This bracket sits on the outside of an ankle brace's calf shell. It holds an angle encoder over the hinge and a curved tube that leads a rope round the ankle.

Datum: ankle axis, x forward, y up, heights from the shell's flat face.
- Two standoffs at y = 21 and 62, tapped M4, 7 mm in diameter, stand 1 mm proud of the face.
- The hinge shaft, 6.34 mm, turns on the axis and ends at 21 mm height. The encoder needs the last 13 mm.
- A bush, 9.04 mm outside and 4.3 mm long, must steady the shaft directly under the encoder.
- Encoder: 30 mm wide, reaching y = 26; ears 46 mm apart across the axis, for M2.5 screws. Its leads go up the bracket.
- Tube: 5 mm, its middle on an arc through (-14, 56), (18, 28) and (41, -6), at 8.5 mm height, with a 6.2 mm cap on its upper end.
- The rope, at up to 160 N, pushes the tube sideways with about 80 N, and its upper end toward the leg with about as much.

Indoor use, two a year.

At two a year, a shape with a curved groove is cheapest printed. PETG is tough enough for 80 N. The shell face lies on the print bed, so the sideways push acts along the layers and the other presses them together.

The plate is 8 mm thick, because the encoder must sit 13 mm below the shaft's end. Above y = 31, clear of the encoder, the stem grows to 11 mm. The M4 heads sink into counterbores, so the encoder and its leads can lie flat over them.

On the bed side, pockets 7.4 mm wide take the standoffs' ends. Their roofs are 45° cones, which print without support.

The bush pocket is 9.3 mm, wider than the bush. The bush is bonded in with the shaft through it, so it lines up with the hinge rather than with the print. The ears get heat-set M2.5 inserts. The plate alone would leave the forward one's 3.5 mm hole a wall of only 0.85 mm to the lower edge, which the hot insert would bulge or split. So that hole has a round pad 8 mm wide and as thick as the plate, for a wall of 2.25 mm.

The tube is glued into a 5.2 mm groove. The plate holds its lower part, and glue ties it to a curved rib 11 mm high along its outer side, since the rope pulls it away from there.

The part in FreeCAD (millimetres):

```python
"""Outer bracket."""

import math

import FreeCAD as App
import Part
from FreeCAD import Vector

CALF_WALL = 5.7
CLEAR = {2.5: 2.9, 3: 3.4, 4: 4.5, 5: 5.5, 6: 6.6}  # ISO 273 clearance holes
POCKET_Y = 50.3
SEAT = 52
TONGUE_T = 4
TONGUE_SCREWS = (21, 62)
STANDOFF_D = 7
STANDOFF_L = 9
STANDOFF_PLAY = 0.2
PIN_HOLE = 7.5
BUSH_D = 9
BUSH_L = 4.3
BOND = 0.15
GUIDE_Y, PLATE_T, STEM_T, STEM_W, STEM_TOP, STEM_FOOT = POCKET_Y + CALF_WALL, 8, 11, 19, 82, 31
SCREW_SEAT, SCREW_ROOM = 5.6, 8.4  # counterbores for the hinge screws
TUBE_ARC = [(-14, 56), (18, 28), (41, -6)]
TUBE_D = 5
TUBE_H = 8.5
WING_SPAN, WING_RIB = (0.3, 0.86), 7  # along the tube, and beyond its middle
NOSE_D = 6.2
NOSE_L = 5
NOSE_SOCKET = 3
ENC_W = 30
ENC_EARS = 46
INSERT_PAD_D = 8


def path(corners):
    """Edges along (x, y) corners; a third number rounds that corner, except at the ends."""
    points = [Vector(c[0], c[1], 0) for c in corners]
    edges, start = [], points[0]
    for i in range(1, len(points) - 1):
        corner = points[i]
        if len(corners[i]) > 2:
            r = corners[i][2]
            a = (points[i - 1] - corner).normalize()
            b = (points[i + 1] - corner).normalize()
            half = a.getAngle(b) / 2
            reach = r / math.tan(half)
            middle = corner + (a + b).normalize() * (r / math.sin(half) - r)
            edges.append(Part.LineSegment(start, corner + a * reach).toShape())
            edges.append(Part.Arc(corner + a * reach, middle, corner + b * reach).toShape())
            start = corner + b * reach
        else:
            edges.append(Part.LineSegment(start, corner).toShape())
            start = corner
    edges.append(Part.LineSegment(start, points[-1]).toShape())
    return edges


def outline(corners):
    """A face through (x, y) corners; a third number rounds that corner, except the first."""
    return Part.Face(Part.Wire(path(corners + [corners[0]])))


TUBE_PATH = Part.Arc(*(Vector(x, y, 0) for x, y in TUBE_ARC)).toShape()


def tube_parameter(u):
    return TUBE_PATH.FirstParameter + u * (TUBE_PATH.LastParameter - TUBE_PATH.FirstParameter)


def beside_tube(u, out):
    p = tube_parameter(u)
    return TUBE_PATH.valueAt(p) + Vector(0, 0, out).cross(TUBE_PATH.tangentAt(p))


def wire_guide(plate):
    """Stem, curved rib and plate, with the groove for the guide tube and the holes for the hinge screws."""
    half, (start, end), below = STEM_W / 2, WING_SPAN, -TUBE_D / 2 - 2
    seat, tip = STANDOFF_D / 2 + STANDOFF_PLAY, SEAT - TONGUE_T + STANDOFF_L - GUIDE_Y + 0.4  # room for the standoff's end, with a roof that prints

    def arc(out):
        return Part.Arc(*(beside_tube(u, out) for u in (start, (start + end) / 2, end))).toShape()

    first, last, inner = beside_tube(start, WING_RIB), beside_tube(end, WING_RIB), beside_tube(end, below)
    corners = [(x, y, 1.5) if y < STEM_FOOT - 1 else (x, y) for x, y in [(inner.x, inner.y)] + plate]
    edges = path([(last.x, last.y)] + corners + [(first.x, first.y)])
    wing = Part.Face(Part.Wire([arc(WING_RIB)] + edges)).extrude(Vector(0, 0, PLATE_T))

    rib = Part.Face(Part.Wire([
        arc(WING_RIB),
        Part.LineSegment(last, beside_tube(end, 0)).toShape(),
        arc(0),
        Part.LineSegment(beside_tube(start, 0), first).toShape(),
    ])).extrude(Vector(0, 0, STEM_T))
    stem = outline([(-half, STEM_FOOT), (half, STEM_FOOT), (half, STEM_TOP, half - 0.5), (-half, STEM_TOP, half - 0.5)])
    stem = stem.extrude(Vector(0, 0, STEM_T))
    guide = wing.multiFuse([rib, stem]).removeSplitter()
    guide = guide.makeFillet(1.5, [
        e for e in guide.Edges
        if e.BoundBox.ZLength > 1 and math.hypot(e.CenterOfMass.x - last.x, e.CenterOfMass.y - last.y) < 0.01
    ])

    r, w = TUBE_PATH.Curve.Radius, TUBE_D / 2 + 0.1
    groove = outline([(r - w, STEM_T + 1), (r - w, TUBE_H - w, w - 0.1), (r + w, TUBE_H - w, w - 0.1), (r + w, STEM_T + 1)])
    groove.rotate(Vector(0, 0, 0), Vector(1, 0, 0), 90)
    groove = groove.revolve(Vector(0, 0, 0), Vector(0, 0, 1), 360)
    guide = guide.cut(groove.translated(TUBE_PATH.Curve.Center))

    # room for the tube's nose
    length, width = NOSE_L + NOSE_SOCKET + 1, NOSE_D + 0.4
    room = Part.makeBox(length, width, width, Vector(NOSE_SOCKET + 1 - length / 2, -width / 2, TUBE_H - width / 2))
    p = tube_parameter((NOSE_L + NOSE_SOCKET) / TUBE_PATH.Length)
    outward = App.Rotation(Vector(1, 0, 0), TUBE_PATH.tangentAt(p) * -1)
    guide = guide.cut(room.transformed(App.Placement(TUBE_PATH.valueAt(p), outward).toMatrix()))

    for y in TONGUE_SCREWS:
        guide = guide.cut(Part.makeCylinder(CLEAR[4] / 2, STEM_T + 2, Vector(0, y, -1)))
        guide = guide.cut(Part.makeCylinder(SCREW_ROOM / 2, STEM_T, Vector(0, y, SCREW_SEAT)))
        guide = guide.cut(Part.makeCylinder(seat, tip, Vector(0, y, 0)))
        guide = guide.cut(Part.makeCone(seat, 0, seat, Vector(0, y, tip)))
    return guide


ear = ENC_EARS / 2 + 5
bracket = wire_guide([(6, -13), (-6, -13), (-ear, -4), (-ear, 5), (-ENC_W / 2, 22), (-STEM_W / 2, STEM_FOOT), (-STEM_W / 2, STEM_FOOT + 12)])
bracket = bracket.multiFuse([
    Part.makeCylinder(ENC_W / 2 - 0.5, PLATE_T),
    Part.makeCylinder(INSERT_PAD_D / 2, PLATE_T, Vector(ENC_EARS / 2, 0, 0)),  # wall for the forward insert, which lies close to the plate's lower edge
]).removeSplitter()
# a bush is bonded in with the shaft through it, and steadies it under the code wheel
bracket = bracket.cut(Part.makeCylinder(PIN_HOLE / 2, PLATE_T + 2, Vector(0, 0, -1)))
bracket = bracket.cut(Part.makeCylinder(BUSH_D / 2 + BOND, BUSH_L + 1, Vector(0, 0, PLATE_T - BUSH_L)))
for x in (-ENC_EARS / 2, ENC_EARS / 2):
    bracket = bracket.cut(Part.makeCylinder(3.5 / 2, 5.5 + 1, Vector(x, 0, PLATE_T - 5.5)))  # heat-set inserts

result = bracket.removeSplitter()
Part.show(result)
```
